Design a small drone's lifting propeller that turns anticlockwise seen from above. It should give about 4.1 N at 9,500 rpm for 0.055 N m, and stand 13,000 rpm and 0.1 N m in bursts. The motor's shaft ends in a 5 mm seat, 4.2 mm across two flats, which rises 4.4 mm from a flat shoulder and is tapped M2.5 in its end. The nearest part of the body is 123 mm from the axis in flight. When the craft is folded, the outer half of a blade lies over a roof that stands 0.5 mm above that shoulder. Nothing may stick up from the hub to catch a hand. Site crews replace broken ones; 6,000 a year are built in.

Speed and a cheap spare point to injection moulding, gated at the hub. PA6-GF30 is stiff enough for thin blades.

- **Blades.** Two, 203 mm across, clear the body by about 21 mm. The chord is 11 mm with 5% camber. Pitch falls from 24° near the hub to 10° at the tip, because the tip moves faster and meets the air at a flatter angle.
- **Strength.** Thickness tapers from 2 to 1.1 mm. Even a blade of constant section would see only ρω²R²/2 = 13 MPa from its own pull at 13,000 rpm. Bending under thrust needs an overspeed test. It is greatest at the hub, where a sharp corner would start a crack, so the blades' backs and faces run into the hub with a radius of 0.5 mm. The hub rises 0.7 mm above the blades, which leaves room for it. Only the blades' upright edges stay plain there, as they meet the hub at a blunt angle of about 140°. As drawn, the radius is sunk up to 0.1 mm into the hub and 0.03 mm into the blade, so it ends in shallow creases; blend these smooth before the mould is cut.
- **Edges.** They are 0.5 mm thick, so the mould fills them.
- **Hub.** It is 10 mm across and 8 mm high. Two flats with 0.06 mm of play carry the torque. The screw clamps a 1.7 mm web, and its head sinks into a recess.
- **Height.** The blades sit 5 mm above the shoulder, so they clear the roof when folded.

The part in CadQuery (millimetres):

```python
"""Anticlockwise propeller. z runs up the motor's axis; the hub stands on the motor's shoulder at z = 35."""

import math
import cadquery as cq

HUB_DRAFT = 1  # degrees
LEAD_IN = 0.4  # on bores and ends that are put together
SEAT_D = 5
SEAT_FLATS = 4.2
HUB_D, HUB_Z, HUB_WEB = 10, (35, 43), (39.7, 41.4)
PROP_D, CHORD, BLADE_Z = 203, 11, 40
BLADE = [(2, 24, 2, 8.5), (14, 24, 2, CHORD), (55, 15, 1.2, CHORD), (PROP_D / 2, 10, 1.1, CHORD)]
CAMBER, BLADE_EDGE = 0.05, 0.5
ROOT_R = 0.5  # in the corners between blades and hub, where thrust bends the blades most


def lean(length, draft=HUB_DRAFT):
    return abs(length) * math.tan(math.radians(draft))


def blade_plane(radius, pitch, hand):
    """A blade's section lies on this plane: x toward the leading edge, y up. hand 1 turns anticlockwise, seen from above."""
    return cq.Plane(
        origin=(radius, 0, BLADE_Z),
        xDir=(0, hand * math.cos(math.radians(pitch)), math.sin(math.radians(pitch))),
        normal=(hand, 0, 0),
    )


def blade_line(plane, thickness, chord, side):
    """From the leading edge to the trailing edge: the back (1), the face (-1) or the camber line (0)."""
    land, at = cq.Vector(0, 0, side * BLADE_EDGE / 2), plane.toWorldCoords
    arch, swell = 4 / 3 * CAMBER * chord, side * (thickness - BLADE_EDGE / 4)
    return cq.Edge.makeBezier([
        at((chord / 2, 0)) + land,
        at((0.35 * chord, arch + 0.7 * swell)),
        at((-0.2 * chord, arch + 0.65 * swell)),
        at((-chord / 2, 0)) + land,
    ])


def aerofoil(plane, thickness, chord):
    """A thin, cambered section with narrow, upright edges."""
    back, face = (blade_line(plane, thickness, chord, side) for side in (1, -1))
    return cq.Wire.assembleEdges([
        back,
        cq.Edge.makeLine(back.positionAt(1), face.positionAt(1)),
        face,
        cq.Edge.makeLine(face.positionAt(0), back.positionAt(0)),
    ])


def from_axis(start, end, r):
    """The point at radius r on a line that runs out along the blade at +x."""
    at = start
    for _ in range(5):
        at = start + (end - start) * ((math.sqrt(r**2 - at.y**2) - start.x) / (end.x - start.x))
    return at


def root_corner(side, hand):
    """Rounds the corner between the hub and the back (1) or face (-1) of the blade at +x. It is sunk a little into both, so that they fuse."""
    inner, outer = (blade_line(blade_plane(r, pitch, hand), t, chord, side) for r, pitch, t, chord in BLADE[:2])
    away, wall, sections = cq.Vector(0, 0, side), HUB_D / 2 - 0.06, []
    for k in range(21):
        share = 0.01 + 0.98 * k / 20
        start, end = inner.positionAt(share), outer.positionAt(share)
        corner, out = (from_axis(start, end, r) - away * 0.03 for r in (wall, wall + ROOT_R))
        top = corner + away * ROOT_R
        arc = cq.Edge.makeBezier([out, out + (corner - out) * 0.55, top + (corner - top) * 0.55, top])
        sections.append(cq.Wire.assembleEdges([arc, cq.Edge.makeLine(top, corner), cq.Edge.makeLine(corner, out)]))
    return cq.Solid.makeLoft(sections, True)


hand = 1

# the hub is widest at the blades and narrows toward both ends
hub_r = (HUB_D - 0.1) / 2
prop = (
    cq.Workplane("XZ")
    .polyline([
        (0, HUB_Z[0]),
        (hub_r, HUB_Z[0]),
        (hub_r + lean(BLADE_Z - HUB_Z[0]), BLADE_Z),
        (hub_r + lean(HUB_Z[1] - BLADE_Z), BLADE_Z),
        (hub_r, HUB_Z[1]),
        (0, HUB_Z[1]),
    ])
    .close()
    .revolve(360, (0, 0), (0, 1))
)

blade = cq.Solid.makeLoft([aerofoil(blade_plane(r, pitch, hand), t, chord) for r, pitch, t, chord in BLADE], True)
corners = [root_corner(side, hand) for side in (1, -1)]
for angle in (0, 180):
    for shape in [blade, *corners]:
        prop = prop.union(cq.Workplane(obj=shape).rotate((0, 0, 0), (0, 0, 1), angle))

# 5 mm seat whose two flats carry the torque, and the recess of an M2.5 button screw
seat_depth = HUB_WEB[0] - HUB_Z[0]
seat_plane = cq.Workplane("XY", origin=(0, 0, HUB_Z[0]))
seat = (
    seat_plane.circle(SEAT_D / 2 + 0.03)
    .extrude(seat_depth)
    .intersect(seat_plane.rect(HUB_D, SEAT_FLATS + 0.06).extrude(seat_depth))
)
prop = prop.cut(seat)
prop = prop.newObject(prop.faces("<Z").val().innerWires()[0].Edges()).chamfer(LEAD_IN)
prop = (
    prop.faces(">Z")
    .workplane(origin=(0, 0, HUB_Z[1]))
    .cboreHole(2 * 1.35, 2 * 2.6, HUB_Z[1] - HUB_WEB[1])
)

result = prop
```
